A reader locks the height of a table lamp with this screw, by finger and thumb. It runs in an M5 x 0.8 hole tapped radially through a brass collar 29 mm across, whose 12.9 mm bore holds a plated steel arm of 12.7 mm, and it must stop the arm from sliding under 50 N. It is in plain sight and 3,000 are needed each year.

The screw works by pressing the arm against the collar's far wall. A comfortable 0.4 N m on an M5 thread gives about 0.4 / (0.2 x 0.005) = 400 N at the tip. With friction of 0.15 at tip and wall, that holds 120 N.

It is turned from free-cutting brass and darkened. The tip is flat with a small chamfer. The head is 18 mm across and 5.5 thick, with a straight knurl, so 0.4 N m needs only about 22 N from finger and thumb.

The shank is 11 mm long. When the tip touches the arm, the head still stands nearly 3 mm off the collar, so it can't bottom before it clamps. A 4 mm neck under the head lets the thread run out, and the 8.5 mm of thread fills the collar's 8 mm wall.

The part in CadQuery (millimetres):

```python
"""Thumb screw."""

import math
import cadquery as cq

EDGE = 0.5  # chamfer of turned pieces
SCREW_D = 5
SCREW_HEAD_D = 18
SCREW_HEAD_T = 5.5
SCREW_NECK_D = 4
SCREW_NECK_L = 2.5
SCREW_L = 11  # its tip bears on the arm
KNURL_PITCH = 1
KNURL_DEPTH = 0.3


def knurled_disc(d, t):
    """A head with a straight knurl, standing on z = 0."""
    disc = cq.Workplane("XY").circle(d / 2).extrude(t).edges("%CIRCLE").chamfer(EDGE)
    knurl = (
        cq.Workplane("XY")
        .polarArray(d / 2, 0, 360, round(math.pi * d / KNURL_PITCH))
        .polygon(4, 2 * KNURL_DEPTH)
        .extrude(t)
    )
    return disc.cut(knurl)


screw = (
    cq.Workplane("XY", origin=(0, 0, -SCREW_L))
    .circle(SCREW_D / 2)
    .extrude(SCREW_L - SCREW_NECK_L)
    .faces("<Z")
    .edges()
    .chamfer(EDGE)
    .faces(">Z")
    .workplane()
    .circle(SCREW_NECK_D / 2)
    .extrude(SCREW_NECK_L)
    .union(knurled_disc(SCREW_HEAD_D, SCREW_HEAD_T))
)

result = screw
```
